- This piece anchors the standing end of a robot's harness inside its base, behind an upright connector plate.
- Datum: the plate's back, midway between two 6.6 mm holes that lie 18 mm apart, one above the other. Screws come through them from outside, and must also be tightened from there once the plate is in place.
- The clamps' seats lie 133 mm behind the plate and 71 below the datum, and slope 20 degrees down into the base.
- One clamp has two M4 screws 58 apart and is 72 wide. The other, for four leads, has two M6 screws 60 apart and is 76 wide. They stand side by side, the first 18 mm and the second 94 mm to the left of the datum, as seen from outside.
- The piece enters with the plate through an opening 290 x 140 mm.
- Load: 100 N downward at the clamps.
- 200 a year, indoors.

The seats slope 20 degrees below level and the plate is upright, so one bend of 70 degrees joins them. The shelf is 4 mm S235, laser-cut, bent once to an inner radius of 4, tapped and painted.

A tongue 36 mm wide lies against the plate. Its M6 holes are threaded, so both screws are driven from outside. The worst bending is where the tongue leaves the plate: 100 N x 133 mm / (36 x 4² / 6) = about 140 MPa, against a yield of 235. The clamps' offset to the side adds up to 3 x 100 x 94 / (36 x 4²) = 49 MPa of shear.

Past the bend, the sheet widens to one side only, because both clamps lie there. At the clamps it is 154 mm wide, which holds their 72 and 76 with a small gap and passes the 290 mm opening. The clamps' M4 and M6 threads are cut straight into the sheet, so no loose nuts can fall into the base. The sloping edge between tongue and shelf leaves out metal that carries nothing.

CAD program (FreeCAD, mm):

```python
"""Clamp shelf. Its origin is the datum on the plate's back; +y points down, +z into the base, and -x to the left as seen from outside."""

import math
import FreeCAD as App
import Part
from FreeCAD import Vector

LEAD_SPOTS = [(-30, 0), (30, 0)]                # the screws of the clamp for the four leads
CLAMP_SPOTS = [(-29, 0), (29, 0)]
SHELF_SPOTS = [(0, -9), (0, 9)]
BRACKET_THICK = 4
BRACKET_BEND = 4
SHELF_TONGUE, SHELF_FOLD, SHELF_ANGLE = (36, -19), 21, 70       # width and top of the tongue; where the bend starts, and its angle
SHELF_SIDE, SHELF_LENGTH, SHELF_CLAMPS = -136, 150, [(-18, 134), (-94, 134)]        # the places of the clamp with M4 screws, and of that for the four leads
SHELF_FACE = (App.Placement(Vector(0, SHELF_FOLD, BRACKET_THICK + BRACKET_BEND), App.Rotation(Vector(1, 0, 0), SHELF_ANGLE))
              * App.Placement(Vector(0, 0, -BRACKET_BEND), App.Rotation()))      # its upper side, from the end of the bend


def outline(*points):
    """The face of an anticlockwise polygon with corners (u, v, radius); those of radius 0 stay sharp."""
    bends = []
    for before, (u, v, radius), after in zip(points[-1:] + points[:-1], points, points[1:] + points[:1]):
        corner = Vector(u, v, 0)
        a, b = [Vector(p[0] - u, p[1] - v, 0).normalize() for p in (before, after)]
        half_angle = a.getAngle(b) / 2
        reach = radius / math.tan(half_angle)
        middle = corner + (a + b).normalize() * (radius / math.sin(half_angle) - radius)
        bends.append((radius, corner + a * reach, middle, corner + b * reach))
    edges = []
    for (radius, start, middle, end), after in zip(bends, bends[1:] + bends[:1]):
        if radius:
            edges.append(Part.Arc(start, middle, end).toShape())
        edges.append(Part.LineSegment(end, after[1]).toShape())
    return Part.Face(Part.Wire(edges))


def holes(spots, size, top, at=(0, 0)):
    """Threaded holes through the sheet whose upper side is at top."""
    return [Part.makeCylinder(size / 2, BRACKET_THICK + 2, Vector(at[0] + x, at[1] + y, top - BRACKET_THICK - 1)) for x, y in spots]


t, (width, tongue_top) = BRACKET_THICK, SHELF_TONGUE
half = width / 2

tongue = outline((-half, tongue_top, 6), (half, tongue_top, 6), (half, SHELF_FOLD, 0), (-half, SHELF_FOLD, 0)).extrude(Vector(0, 0, t))

bend_section = Part.Face(Part.makePolygon([
    Vector(-half, SHELF_FOLD, 0), Vector(-half, SHELF_FOLD, t), Vector(half, SHELF_FOLD, t),
    Vector(half, SHELF_FOLD, 0), Vector(-half, SHELF_FOLD, 0)]))
bend = bend_section.revolve(Vector(0, SHELF_FOLD, t + BRACKET_BEND), Vector(1, 0, 0), SHELF_ANGLE)

# In the flat, with y = 0 at the end of the bend and z = 0 on the upper side
plate = outline((-half, 0, 0), (half, 0, 0), (half, SHELF_LENGTH, 6), (SHELF_SIDE, SHELF_LENGTH, 6),
                (SHELF_SIDE, 112, 10), (-half, 20, 10)).extrude(Vector(0, 0, t))
plate.translate(Vector(0, 0, -t))
plate = plate.transformed(SHELF_FACE.toMatrix())

shelf = tongue.multiFuse([bend, plate]).removeSplitter()

shelf_cuts = holes(SHELF_SPOTS, 6, t)
clamp_cuts = holes(CLAMP_SPOTS, 4, 0, SHELF_CLAMPS[0]) + holes(LEAD_SPOTS, 6, 0, SHELF_CLAMPS[1])
shelf_cuts += [hole.transformed(SHELF_FACE.toMatrix()) for hole in clamp_cuts]

result = shelf.cut(Part.makeCompound(shelf_cuts))
Part.show(result)
```
